A glass lid pane, 327 × 246 mm and 4 mm thick with a rounded edge and a flat margin 11 mm wide, needs an edging that guards it and seats it on a pan. Measured outward from the outside of the pan's upright wall at its top, an outline of 312 × 231 mm with 37 mm corners and sides bowed to a 1000 mm radius, the 0.76 mm wall leans in 5° below, and above it flares out by 11.5 mm at 39° to the level, with a 4 mm radius on the outside face of the bend; the wall's top is where the two outside faces would meet if that bend were sharp. The lid weighs 0.9 kg and must not slide off or tip in, steam must get out, and it goes through ovens and dishwashers; 30,000 a year.

One thin section does all three jobs: a channel grips the glass, its lower outer corner rests in the flare, and a skirt hangs into the pan.

Soft stainless 304, 0.46 mm thick, can be rolled shut over glass. The lip lies 5 mm in from the band's outside, well within the pane's flat margin. The skirt is 14 mm deep and stands 2.5 mm inside the outline. It reaches about 5 mm into the upright wall below the bend, with just over 1 mm of play a side, enough to stop the lid from sliding or tipping while it still lifts freely. Metal on metal lets steam out. A flat hem, 3 mm high, hides the skirt's raw edge.

The band is drawn seamless from one blank, its middle punched out, then hemmed and rolled on the pane. About two thirds of the blank is scrap; a hoop welded from formed strip would save that, but leaves a seam to dress.

CAD program (CadQuery, mm):

```python
"""Rim band. As rolled shut: a hemmed skirt that locates the lid, a ledge under the glass, the outer wall and the lip on top.

z = 0 is the underside of the glass, 6.9 mm above the top of the pan's upright wall; x and y start from the middle of the pan.
"""

import math

import cadquery as cq

pan_length, pan_width, pan_bow, pan_corner = 312, 231, 1000, 37
glass_t = 4
glass_edge_r = 1.5
band_out, band_lip = 8, 5
band_t, skirt_in, skirt_depth, skirt_r = 0.46, 2.5, 14, 1.2  # the skirt drops inside the pan's upright wall
hem_height, hem_width, hem_r = 3, 1.1, 0.5  # the skirt ends in a flat hem
band_r = glass_edge_r + band_t
skirt_line = [(-skirt_in, -skirt_depth), (-skirt_in, -band_t)]


def barrel(length, width, corner, bow=pan_bow):
    """A rectangle with bowed sides and round corners."""
    # the right side bows about (-a, 0), the top about (0, -b)
    a, b = bow - length / 2, bow - width / 2
    d = math.hypot(a, b)
    reach = math.sqrt((bow - corner) ** 2 - d**2 / 4)
    cx, cy = reach * b / d - a / 2, reach * a / d - b / 2  # centre of the round corner
    k = bow / (bow - corner)
    sx, sy = (cx + a) * k - a, cy * k  # where the corner meets the side
    tx, ty = cx * k, (cy + b) * k - b  # where it meets the top
    mx, my = cx + corner * b / d, cy + corner * a / d
    return (
        cq.Workplane("XY")
        .moveTo(sx, -sy)
        .threePointArc((length / 2, 0), (sx, sy))
        .threePointArc((mx, my), (tx, ty))
        .threePointArc((0, width / 2), (-tx, ty))
        .threePointArc((-mx, my), (-sx, sy))
        .threePointArc((-length / 2, 0), (-sx, -sy))
        .threePointArc((-mx, -my), (-tx, -ty))
        .threePointArc((0, -width / 2), (tx, -ty))
        .threePointArc((mx, -my), (sx, -sy))
        .close()
    )


def strip(points, radii, t):
    """The section of sheet t thick that lies left of a line with rounded square bends."""
    points = [cq.Vector(x, y, 0) for x, y in points]
    up = cq.Vector(0, 0, 1)
    near, far = [], []
    for before, bend, after, r in zip(points, points[1:], points[2:], radii):
        u, v = (bend - before).normalized(), (after - bend).normalized()
        centre = bend + (v - u) * r
        far_r = r - t if u.cross(v).z > 0 else r + t
        for side, radius in ((near, r), (far, far_r)):
            side.append((centre - v * radius, centre + (u - v).normalized() * radius, centre + u * radius))

    first = points[0] + up.cross((points[1] - points[0]).normalized()) * t
    last = points[-1] + up.cross((points[-1] - points[-2]).normalized()) * t

    section = cq.Workplane("XZ", origin=(pan_length / 2, 0, 0)).moveTo(points[0].x, points[0].y)
    for start, middle, end in near:
        section = section.lineTo(start.x, start.y).threePointArc((middle.x, middle.y), (end.x, end.y))
    section = section.lineTo(points[-1].x, points[-1].y).lineTo(last.x, last.y)
    for start, middle, end in reversed(far):
        section = section.lineTo(end.x, end.y).threePointArc((middle.x, middle.y), (start.x, start.y))
    return section.lineTo(first.x, first.y).close()


def wall(line, radii, t):
    """A section, drawn as (out from the plan, z), led all round the pan's plan."""
    return strip(line, radii, t).sweep(barrel(pan_length, pan_width, pan_corner), isFrenet=True)


# seamless, where a lid maker would butt weld a hoop of roll-formed strip
top = glass_t + band_t
hem = [(-skirt_in - hem_width, hem_height - skirt_depth), (-skirt_in - hem_width, -skirt_depth)]
channel = [(band_out, -band_t), (band_out, top), (band_out - band_lip, top)]

result = wall([*hem, *skirt_line, *channel], [hem_r, hem_r, skirt_r, band_r, band_r], band_t)
```
